At each end of a linear axis a rubber-like buffer catches the moving bridge if the control fails. Ten holders for it are needed a year. Heights count from the deck's surface.

- The buffer is 20 in diameter, with an M6 stud 10 long. Its axis is horizontal, at height 32.
- It can push back with 750 N along its axis.
- The deck is 10 thick, brittle, and may carry no load. An opening of 32 along the axis by 24 across lets the holder through.
- Under the deck lies a 6 mm aluminium plate. It can be drilled inside the opening's area and reached from below with M6 x 20 screws.
- The position must not shift after a hit.

The force must go to the plate, not the deck, so the block stands on the plate and rises through the opening. It is milled from 6061, 28 x 20 mm in plan, which leaves 2 mm to the deck all round. It ends at height 43, so the whole back of the buffer is supported.

The buffer pushes 42 mm above the plate: 750 × 42 = 31,500 N mm. That is why the longer side lies along the axis. Two M6 screws from below, 14 mm apart, hold it. Tipping about the rear edge, the far one takes 31,500 × 21/(21² + 7²) = 1,350 N, well within an M6 screw. Their threads are 16 mm deep, since they are in aluminium. Bending at the foot is about 13 MPa.

The buffer's thread is 12 mm deep, so its stud can't bottom.

The model, in build123d:

```python
"""Stop block. Stands on the sub-plate, screwed from below; the buffer goes into its +x face."""

from build123d import *

X = Vector(1, 0, 0)
Z = Vector(0, 0, 1)
SIDES = (-1, 1)
PITCH = {3: 0.5, 4: 0.7, 5: 0.8, 6: 1.0}
DECK_T = 10
STRIKER_Z1 = 43
STOP_L = 28
STOP_T = 20
STOP_PITCH = 14
STOP_TAP = 16
BUFFER_Z = 32
BUFFER_STUD = 10


def brick(xs, ys, zs, mode=Mode.ADD):
    """A box between the limits given."""
    with Locations((min(xs), min(ys), min(zs))):
        Box(abs(xs[1] - xs[0]), abs(ys[1] - ys[0]), abs(zs[1] - zs[0]), align=Align.MIN, mode=mode)


def span(size, middle=0):
    return middle - size / 2, middle + size / 2


def rods(points, way, d, length, mode=Mode.ADD):
    """A cylinder from each point along way."""
    with Locations(*[Plane(p, z_dir=way) for p in points]):
        Cylinder(d / 2, length, align=(Align.CENTER, Align.CENTER, Align.MIN), mode=mode)


def holes(points, way, d, depth):
    rods(points, way, d, depth, Mode.SUBTRACT)


def tapped(points, way, size, depth):
    """Blind threads, with the core drilled three pitches further."""
    holes(points, way, size, depth)
    holes(points, way, size - PITCH[size], depth + 3 * PITCH[size])


with BuildPart() as stop:
    brick(span(STOP_L), span(STOP_T), (-DECK_T, STRIKER_Z1))
    tapped([(s * STOP_PITCH / 2, 0, -DECK_T) for s in SIDES], Z, 6, STOP_TAP)
    tapped([(STOP_L / 2, 0, BUFFER_Z)], -X, 6, BUFFER_STUD + 2)

result = stop.part
```
